One half of a toy car's gearbox, closed by a mating shell. Datum: output axis at x 0, y 0, motor toward +x; depths count from the joint face.

- Output shaft: 5.4 mm journal, thrust face at depth 8.65.
- Gears: 18.8 mm wheel on the output axis, to depth 2; 16.4 mm wheels on the output axis, to depth 8.5, and on the gear pin, to depth 5.1, where a 9.2 mm pinion goes on to depth 8.5.
- Gear pin, 2 x 18 mm, knurled end here, at x 11.25; its tip stands 7 mm beyond the joint.
- Motor: can 20.1 mm, 15.1 over flats, axis in the joint; front at x 26.4, boss 6.1 mm. A strap with 5.5 mm windows holds it, bearing at x 31.5 with 5.5 N.
- M3 bolts: x 20.5, y ±8.75; bracket against depth 10.1.
- Tapping screws 1.7 x 14, heads here: x 23, y ±5.2, reaching 5.5 mm past the joint.
- Mating sockets, 1.7 mm: x −8.2, y ±8.5; x 24, y ±9.3.
- Deck: y 11.5 on the car's left, y −11.5 on its right.
- A disc turns at depth 16.1.
- 40,000 yearly.

Bearing, gear pin and motor seat must keep their places to each other, so one ABS moulding holds them all. It is an open tray with 1.3 mm walls, drafted 1° toward the joint. The largest wheel clears its sides by 0.8 mm and its front by 0.5 mm.

The shaft runs in a 5.55 mm hole. A low ring outside lengthens this bearing to 1.45 mm, its 0.15 mm lead-in not counted.

The pin needs a definite stop, since its tip must stand 7 mm past the joint. Its blind hole therefore ends at depth 11, below the tray's outside, and a 2 mm boss there closes it. The boss stays 4 mm clear of the disc.

Half a cradle holds the motor, whose boss centres it in the bulkhead. The strap catches on a ramped hook. Four 1.5 mm pegs align the shells. Counterbores 1.6 mm deep sink the screw heads and give the screws their reach. A small tab with a hole stands on the nose.

CAD program (CadQuery, mm):

```python
"""Inner gearbox shell."""

import math
import cadquery as cq

DRAFT, CORE_DRAFT = 1, 0.6  # degrees, on moulded walls and on bosses and core pins
LEAD_IN = 0.3
END_PLAY = 0.15  # between neighbours on a gear axis
BOX_W, BOX_FRONT, BOX_REAR, BOX_R, WALL = 23, -11.2, 25.8, 5, 1.3
INNER_DEPTH, OUTER_DEPTH, BOX_EDGE = 10.1, 8.7, 0.4
NECK_D, NECK_END, BULKHEAD_X, MOTOR_X = 22.6, 37.5, 24.9, 26.4
MOUNT_X, MOUNT_PITCH, MOUNT_D, BOSS_D = 20.5, 17.5, 3.1, 5
SHELL_SCREW_AT = (23, 5.2)
SHELL_SCREW_CLEAR = 1.85
SHELL_SCREW_SINK = (3.5, 1.6)
FRONT_PEG = (-8.2, 8.5)
REAR_PEG = (24, 9.3)
PEG_D = 1.5
PEG_H = 2
POST_D = 3.6
TAB_L, TAB_W, TAB_T, TAB_HOLE = 5.2, 5, 2.6, 2.8
HOOK_X, HOOK_L, HOOK_W, HOOK_H, HOOK_LAND = 31.5, 4, 4, 1.7, 1.2
PIN_BOSS_D, PIN_BOSS_H, SHAFT_RING_D, SHAFT_RING_H = 4.2, 2, 7.4, 0.3
PIN_D = 2
PIN_FLOOR = -11  # the pin is pressed home to this floor, and then reaches 2.9 into the outer shell
SHAFT_D = 5.4
SHAFT_PLAY = 0.15
SLOW_MODULE, SLOW_PINION_TEETH, SLOW_WHEEL_TEETH = 0.75, 10, 20
PIN_X = SLOW_MODULE * (SLOW_PINION_TEETH + SLOW_WHEEL_TEETH) / 2
OUTPUT_FOOT, OUTPUT_FACE = 5.6, 2.9
LAY_TOP = OUTPUT_FOOT + OUTPUT_FACE
CAN_D = 20.1
CAN_FLATS = 15.1
CAN_L = 20
CAN_R = 1.2
CAN_BOSS = (6.1, 1.6)
CRADLE_PLAY = 0.15


def tan(degrees):
    return math.tan(math.radians(degrees))


def both_sides(*points):
    """The points, and their mirror images across y = 0."""
    return [(x, side * y) for x, y in points for side in ((1, -1) if y else (1,))]


def level(z):
    return cq.Workplane("XY", origin=(0, 0, z))


def tray(front, rear, width, corner_r, depth):
    """A drafted block below z = 0, with its two front corners rounded."""
    plan = cq.Sketch().rect(rear - front, width).vertices("<X").fillet(corner_r)
    return (
        cq.Workplane("XY", origin=((front + rear) / 2, 0, 0))
        .placeSketch(plan)
        .extrude(-depth, taper=DRAFT)
    )


def cored_holes(points, d, depth):
    """Holes from a shell's joint face, drafted down to d at that depth."""
    return (
        level(0)
        .pushPoints(points)
        .circle(d / 2 + depth * tan(CORE_DRAFT))
        .extrude(-depth, taper=CORE_DRAFT)
    )


def gear_room(depth):
    """The hollow of a shell, from the joint face down to its floor."""
    return tray(BOX_FRONT + WALL, BULKHEAD_X, BOX_W - 2 * WALL, BOX_R - WALL, depth - WALL)


def motor_cradle():
    """Room for a 130 motor, which seats on the bulkhead."""
    outline = (
        cq.Sketch()
        .circle((CAN_D + CRADLE_PLAY) / 2)
        .rect(CAN_D + CRADLE_PLAY + 1, CAN_FLATS + CRADLE_PLAY, mode="i")
    )
    can = cq.Workplane("YZ", origin=(BULKHEAD_X, 0, 0)).placeSketch(outline).extrude(CAN_L)
    lean = CAN_D * tan(CORE_DRAFT)
    behind_seat = (
        cq.Workplane("XZ", origin=(MOTOR_X, 0, CAN_R - CAN_FLATS / 2))
        .polyline([(lean, -CAN_D), (2 * CAN_L, -CAN_D), (2 * CAN_L, CAN_D), (-lean, CAN_D)])
        .close()
        .extrude(CAN_D, both=True)
    )
    return can.intersect(behind_seat)


def shell(depth):
    """What both shells share: tray, motor neck, strap hook, posts and bosses. The joint face is z = 0, the outside lies below."""
    height, (screw_x, screw_y) = depth - WALL / 2, SHELL_SCREW_AT
    half = (
        tray(BOX_FRONT, BOX_REAR, BOX_W, BOX_R, depth)
        .faces("<Z")
        .edges("not >X")
        .fillet(BOX_EDGE)
    )

    neck_outline = (
        cq.Sketch()
        .circle(NECK_D / 2)
        .push([(0, -OUTER_DEPTH / 2)])
        .rect(NECK_D + 1, OUTER_DEPTH, mode="i")
    )
    neck = (
        cq.Workplane("YZ", origin=(BULKHEAD_X, 0, 0))
        .placeSketch(neck_outline)
        .extrude(NECK_END - BULKHEAD_X)
    )
    neck_draft = (  # draft on the neck's end
        cq.Workplane("XZ")
        .polyline([
            (NECK_END, 0),
            (NECK_END - depth * tan(DRAFT), -depth),
            (NECK_END + 1, -depth),
            (NECK_END + 1, 0),
        ])
        .close()
        .extrude(BOX_W, both=True)
    )
    hook = (  # strap hook, with its lead-in toward the motor
        cq.Workplane("XZ", origin=(HOOK_X, 0, -OUTER_DEPTH))
        .polyline([(0, 0), (0, -HOOK_H), (HOOK_LAND, -HOOK_H), (HOOK_L, 0)])
        .close()
        .extrude(HOOK_W / 2, both=True)
    )
    half = half.union(neck.cut(neck_draft)).union(hook).cut(gear_room(depth))

    # posts for the pegs, bosses for the screws
    for at, d in ((FRONT_PEG, POST_D), ((MOUNT_X, MOUNT_PITCH / 2), BOSS_D), (SHELL_SCREW_AT, BOSS_D)):
        half = half.union(
            level(-height)
            .pushPoints(both_sides(at))
            .circle(d / 2 + height * tan(CORE_DRAFT))
            .extrude(height, taper=CORE_DRAFT)
        )
    half = half.union(  # the bosses are tied into the rear corners
        level(-height)
        .pushPoints(both_sides(((screw_x + BOX_REAR) / 2 - 0.9, (screw_y + BOX_W / 2) / 2 - 0.3)))
        .rect(BOX_REAR - screw_x + 1, BOX_W / 2 - screw_y - 0.6)
        .extrude(height, taper=CORE_DRAFT)
    )

    can_boss = (
        cq.Workplane("YZ", origin=(BULKHEAD_X - 1, 0, 0))
        .circle(CAN_BOSS[0] / 2 + 0.02)
        .extrude(CAN_L)
    )
    half = (
        half.cut(motor_cradle())
        .cut(can_boss)
        .cut(cored_holes(both_sides((MOUNT_X, MOUNT_PITCH / 2)), MOUNT_D, depth))
    )

    # ring round the shaft's bearing
    ring = level(-depth).circle(SHAFT_RING_D / 2).extrude(-SHAFT_RING_H, taper=30)
    bore = level(0).circle((SHAFT_D + SHAFT_PLAY) / 2).extrude(-2 * depth)
    return (
        half.union(ring)
        .cut(bore)
        .edges(cq.selectors.NearestToPointSelector((0, 0, WALL - depth)))
        .chamfer(LEAD_IN / 2)
    )


(sink_d, sink_depth), pin_mouth = SHELL_SCREW_SINK, -LAY_TOP - END_PLAY

# nose tab
tab = (
    cq.Workplane("XY", origin=(BOX_FRONT - TAB_L / 2 + WALL / 4, 0, 0))
    .placeSketch(cq.Sketch().rect(TAB_L + WALL / 2, TAB_W).vertices().fillet(0.4))
    .extrude(-TAB_T, taper=DRAFT)
)
tab_hole = (
    level(-TAB_T)
    .center(BOX_FRONT - TAB_L / 2, 0)
    .circle(TAB_HOLE / 2 + TAB_T * tan(DRAFT))
    .extrude(TAB_T, taper=DRAFT)
)
pegs = level(0).pushPoints(both_sides(FRONT_PEG, REAR_PEG)).circle(PEG_D / 2).extrude(PEG_H)
inner = shell(INNER_DEPTH).union(tab.cut(tab_hole)).union(pegs).edges(">Z").chamfer(0.3)

# the gear pin's boss, outside and inside
for start, height in ((-INNER_DEPTH, -PIN_BOSS_H), (WALL - INNER_DEPTH, INNER_DEPTH - WALL + pin_mouth)):
    inner = inner.union(
        level(start).center(PIN_X, 0).circle(PIN_BOSS_D / 2).extrude(height, taper=DRAFT)
    )
inner = (
    inner.edges("<Z")
    .fillet(BOX_EDGE)
    .copyWorkplane(level(pin_mouth))
    .pushPoints([(PIN_X, 0)])
    .cskHole(PIN_D, PIN_D + LEAD_IN, 60, depth=pin_mouth - PIN_FLOOR)
)

screws = both_sides(SHELL_SCREW_AT)
sinks = level(-INNER_DEPTH).pushPoints(screws).circle(sink_d / 2).extrude(sink_depth)
inner = inner.cut(cored_holes(screws, SHELL_SCREW_CLEAR, INNER_DEPTH)).cut(sinks)

result = inner
```
